- 144 a year, 24 per aircraft: 22 carry control surfaces and two anchor the flap actuators.
- Datum: the hinge line, a 6 mm steel rod. The part must hold the rod so that it neither turns nor slides.
- The spar face it stands on is 56 mm ahead of the datum. Two M5 screws come through the spar, 14 mm above and below the hinge's level.
- The skins are 43 mm apart at the spar in the tightest place.
- The surface swings up to 30° around the part. Its slot reaches 18 mm behind the datum. Along the hinge there is 5.2 mm on one side of the part's middle and 10 mm on the other.
- As an anchor, it takes an actuator's 6 mm bolt and a 1.6 kN pull away from the spar. The actuator's eye is 9 mm wide and sits against one side of the part.
- Outdoors, with rain.

One shape can do both jobs, because in each the load passes between a 6 mm pin and a spar face. I mill it from 7075 and anodise it.

The lug is 10 mm thick, which leaves 0.2 mm beside the neighbouring bush. Around the pin it is 14 mm high, so it ends 7 mm behind the hinge line, well inside the slot. There, 1.6 kN acts on (14 − 6) × 10 mm², less 16 mm² for the set screw's hole, or 25 MPa. The actuator's eye pulls 5 + 4.5 = 9.5 mm beside the lug's middle, and these 15.2 N m on a section modulus of 129 mm³ add 118 MPa of bending. The sum, 143 MPa, is under a third of the yield strength of 7075-T6. The offset also pries the 10 mm thick foot about its edge, so each M5 screw takes about 1.6 × 14.5 / 5 / 2 = 2.3 kN, a quarter of what breaks it. Strength is ample; the size comes from the screws and threads.

Toward the spar the part widens to a 39 mm foot, which still fits between the skins. Two M5 threads, 16 mm deep and 28 mm apart, take screws from the far side, so nothing projects beside the lug. The pin hole is reamed to 6.03 mm. An M4 set screw from the edge locks the rod.

The part in CadQuery (millimetres):

```python
"""Hinge bracket."""

import cadquery as cq

ROUTED = 7  # radius of routed corners
PITCH = {3: 0.5, 4: 0.7, 5: 0.8, 6: 1, 8: 1.25, 10: 1.5, 11.11: 1.27, 12: 1.75, 14: 1.5, 24: 1.5}
HINGE_D = 6
reach, lug, height, foot_width, pitch, pin, screw = 56, 10, 14, 39, 28, HINGE_D, 5  # one screw over the pin's line and one under it

tip, foot = height / 2, foot_width / 2
half = [(tip, -tip), (tip, tip), (foot, reach - 18), (foot, reach)]

plate = (
    cq.Workplane("XY")
    .polyline([*half, *((-x, y) for x, y in half[::-1])])
    .close()
    .extrude(lug / 2, both=True)
    .edges("|Z")
    .filter(lambda e: abs(e.Center().y - tip) < 1e-3)
    .fillet(ROUTED)
)

# The pin lies along z, the foot at y = reach.
lock_face = cq.Workplane("YZ", origin=(tip, 0, 0))
lug_face = cq.Workplane("XY", origin=(0, 0, lug / 2))
foot_face = cq.Workplane("XZ", origin=(0, reach, 0))
feet = [(way * pitch / 2, 0) for way in (1, -1)]

# A blind tapped hole has its core drilled three pitches further.
core = round(screw - PITCH[screw], 1)

result = (
    plate
    .copyWorkplane(lock_face)
    .hole(4, tip - 2)
    .copyWorkplane(lug_face)
    .hole(pin + 0.03)
    .copyWorkplane(foot_face)
    .pushPoints(feet)
    .circle(screw / 2)
    .cutBlind(16)
    .copyWorkplane(foot_face)
    .pushPoints(feet)
    .circle(core / 2)
    .cutBlind(16 + 3 * PITCH[screw])
)
```
